The thumb of a prosthetic hand presses objects against the fingers, and it needs a soft face to do so. One a hand, 20 a year.

Datum: the thumb's bending pivot; y level away from the palm, z up, in mm. The fingers lie on the low-y side.

The nylon thumb has a seat that runs through (35.5, 48), (41, 51.4), (44.6, 54.4), (50.6, 67) and (51.7, 71), with 6 mm radii at the bends. It is straight from side to side, about 21 wide at z 58 and 18 at z 64. Your edge must meet the nylon flush all round.

The hardest push is 45 N near (41, 61), square to the thumb. The pad is glued on and touches skin, food and grease. Two-part moulds are the most we can afford.

Objects differ in shape, so the pad needs depth where it meets them. It is about 7 mm thick under the main contact and thins to nothing at its lower edge, where it runs into the nylon. NBR gives grip and stands grease.

Its front carries on the thumb's oval section and rounds off over the tip, so a small object can be picked up with the end as well as the face. The back follows the seat exactly. Because the seat bends, part of it faces along the thumb and backs the rubber when a held object drags it downward; the glue is not left to take that alone. At the bends the rubber bulges outward and the nylon is hollow, so the 6 mm radii spare the nylon sharp inner corners where a crack could start.

Left and right halves are alike, so the pad is pressed in a two-part mould that parts on the middle plane.

The part in CadQuery (millimetres):

```python
"""Thumb pad."""

import math
import cadquery as cq

FLEX_ANGLE = 39
THUMB_SEAM = (14.7, 24, 34, 8.2, 12.2, 2.5)
THUMB_ROWS = [THUMB_SEAM, (20, 30.4, 39.8, 15.4, 12.2, 2.5), (25.5, 36.6, 45.6, 22.6, 12.2, 2.5), (31.4, 42, 51.6, 30.6, 12.1, 2.5),
              (35.4, 47.2, 56.8, 38.6, 12.1, 2.5), (37, 53, 58.6, 47.5, 11.7, 2.5), (38.7, 58.5, 58.4, 56, 10.7, 2.5),
              (41.3, 64, 58.5, 63, 9.2, 2.5), (44.2, 67.5, 58.6, 67.2, 7.8, 2.5), (47.5, 69.8, 58.3, 69.8, 6, 2.4),
              (51, 71, 57.2, 71.1, 3.5, 2.2), (53.8, 71.3, 55.4, 71.4, 0.9, 2)]
THUMB_PAD_LINE = [(30, 44.4), (41, 51.4), (44.6, 54.4), (50.6, 67), (52.4, 74)]
SEAM_GAP = 0.3


def sin(angle):
    return math.sin(math.radians(angle))


def cos(angle):
    return math.cos(math.radians(angle))


def even(rows, count):
    """Rows at even steps, on curves that pass through the given ones and never overshoot them."""
    steps = [math.dist(a[:4], b[:4]) for a, b in zip(rows, rows[1:])]
    rates = [[(v - u) / h for u, v in zip(a, b)] for a, b, h in zip(rows, rows[1:], steps)]
    slopes = [rates[0], *([2 * p * q / (p + q) if p * q > 0 else 0 for p, q in zip(a, b)] for a, b in zip(rates, rates[1:])), rates[-1]]
    out = []
    for i in range(count):
        s, k = i * sum(steps) / (count - 1), 0
        while k < len(steps) - 1 and s > steps[k]:
            s, k = s - steps[k], k + 1
        t, h = s / steps[k], steps[k]
        out.append([(1 + 2 * t) * (1 - t) ** 2 * a + t * (1 - t) ** 2 * h * p + t * t * (3 - 2 * t) * b + t * t * (t - 1) * h * q
                    for a, b, p, q in zip(rows[k], rows[k + 1], slopes[k], slopes[k + 1])])
    return out


def section(row):
    """The oval across the thumb."""
    y0, z0, y1, z1, half, n = row
    a, b = cq.Vector(0, y0, z0), cq.Vector(0, y1, z1)
    turns = [15 * k for k in range(24)]
    radii = [(abs(cos(t)) ** n + abs(sin(t)) ** n) ** (-1 / n) for t in turns]
    points = [(a + b) * 0.5 + (b - a) * (0.5 * r * cos(t)) + cq.Vector(half * r * sin(t), 0, 0) for t, r in zip(turns, radii)]
    return cq.Wire.assembleEdges([cq.Edge.makeSpline(points, periodic=True, parameters=list(range(25)))])


def thumb_rows():
    y0, z0, y1, z1, *rest = THUMB_SEAM
    dy, dz = SEAM_GAP * sin(FLEX_ANGLE), SEAM_GAP * cos(FLEX_ANGLE)
    return [(y0 + dy, z0 + dz, y1 + dy, z1 + dz, *rest), *THUMB_ROWS[1:]]


def thumb_skin():
    return cq.Workplane(obj=cq.Solid.makeLoft([section(row) for row in even(thumb_rows(), 24)]))


def thumb_pad_side():
    first, *middle, last = THUMB_PAD_LINE
    side = (
        cq.Workplane("YZ", origin=(-15, 0, 0))
        .polyline([*THUMB_PAD_LINE, (first[0], last[1])])
        .close()
        .extrude(30)
    )
    for y, z in middle:
        side = side.edges(cq.selectors.NearestToPointSelector((0, y, z))).fillet(6)
    return side


def make_thumb_pad():
    return thumb_skin().intersect(thumb_pad_side())


result = make_thumb_pad()
```
